Design the sliding bolt that locks a centrifuge lid. Datum: the solenoid's axis and the inner face of a 1.5 mm stainless guide plate; "out" is toward the hook.

The guide's slot is 2.6 wide and 14.6 high, centred on the axis. The lid's hook, 2 thick, lies 4 to 6 out when shut; its eye is 6 wide and spans 8.2 below to 9.5 above the axis. The closing hook comes straight down and must push the bolt back unaided. Lifting the lid, up to 85 N, must not.

The solenoid pulls 3 N over 6 mm. Its 8 mm plunger has a 2.2 slot and a 2.5 cross pin, 10 behind the datum face when locked. A spring pushes a 16 mm washer 13 behind. A switch button, 3.5 behind and 11 below, must be down only when the bolt is home. With the lid open the spring sends it home too, so a second switch, in series, senses the hook. A 3.5 mm rod arriving from the hook's side, 16 beside the axis, must release it. It runs dry; 400 a year.

Guide, hook and switch all act on one flat profile, and the rod on a paddle folded out of it, so the bolt is laser cut from 2 mm sheet with one bend, drilled for the pin and tumbled. Brass slides on stainless steel without grease and does not gall.

The nose is 14 mm high and reaches 8.5 mm out, 4.5 mm past the hook's near face. Drawn back 6 mm, it clears the hook by 1.5 mm. Its top is a ramp 7 mm long over 12.5 mm of height, 29 degrees from the hook's path, steep enough for the hook to wedge it back dry. The underside is square, so lifting the lid only presses the bolt against its guide.

Shoulders above and below the nose stop it on the guide plate. A lobe reaches 11 mm below the axis and holds the switch down when the bolt is home; a slope beside it lets the button rise as the bolt retreats. At the tail a folded paddle, 12 mm wide, stands in the rod's path.

The part in build123d (millimetres):

```python
"""Lock bolt. Brass, to slide on stainless; origin at its pin. The hook wedges it back by the ramp, and its shoulders stop it on the guide.
The lobe under it presses the bolt switch only when it is home; the paddle at its tail takes the release rod."""

from build123d import *

SHEET = 1.5
HEAVY = 2
LOCK_Y = 81
BOLT_Z = 252
HOOK_TIP = 241
BOLT_H = 14
BOLT_TIP = 123
BOLT_RAMP = 7
BOLT_PIN_X = 104.5
BOLT_PIN_D = 2.5
GUIDE_X = 116
RELEASE_Y = LOCK_Y + 16
BUTTON_X = 3.5


def block(xs, ys, zs):
    """A box between two x, two y and two z."""
    return Solid.make_box(*(abs(b - a) for a, b in (xs, ys, zs)), Plane([min(v) for v in (xs, ys, zs)]))


def folded(plane, corners, start, end, t=SHEET):
    """Sheet folded through these corners of one face, the metal on their left, from start to end along the plane's normal."""
    points = [Vector(p) for p in corners]
    left = [Vector(a.Y - b.Y, b.X - a.X).normalized() for a, b in zip(points, points[1:])]
    pairs = list(zip(left[:1] + left, left + left[-1:]))
    behind = [p + (m + n) * t / (1 + m.dot(n)) for p, (m, n) in zip(points, pairs)]
    with BuildPart() as sheet:
        with BuildSketch(plane.offset(start)) as section:
            Polygon(*points, *behind[::-1], align=None)
            for p, q, (m, n) in list(zip(points, behind, pairs))[1:-1]:
                for corner, radius in zip((p, q) if m.cross(n).Z > 0 else (q, p), (2 * t, t)):
                    fillet(section.vertices().sort_by_distance(corner)[0], radius)
        extrude(amount=end - start, dir=plane.z_dir)
    return sheet.part


tip, stop, h = BOLT_TIP - BOLT_PIN_X, GUIDE_X - SHEET - BOLT_PIN_X, BOLT_H / 2
lobe, cam = HOOK_TIP - BOLT_Z, stop - BUTTON_X - 1
arm, paddle_x, rod_y = (-13.5, -8.5), -8, RELEASE_Y - LOCK_Y
with BuildPart() as bolt:
    with BuildSketch(Plane.XZ):
        Polygon((-3, arm[0]), (1, arm[0]), (1, lobe), (cam, lobe), (stop, lobe + 2.5), (stop, -h), (tip, -h), (tip, 1.5 - h), (tip - BOLT_RAMP, h), (stop, h), (stop, h + 2),
                (-3, h + 2), align=None)
        Circle(BOLT_PIN_D / 2, mode=Mode.SUBTRACT)
    extrude(amount=HEAVY / 2, both=True)
    add(folded(Plane.XY, [(paddle_x, rod_y + 6), (paddle_x, -HEAVY / 2), (-3, -HEAVY / 2)], *arm, HEAVY))
    add(block((paddle_x, paddle_x + HEAVY), (rod_y - 6, rod_y + 6), (arm[1], 6)))

result = bolt.part
```
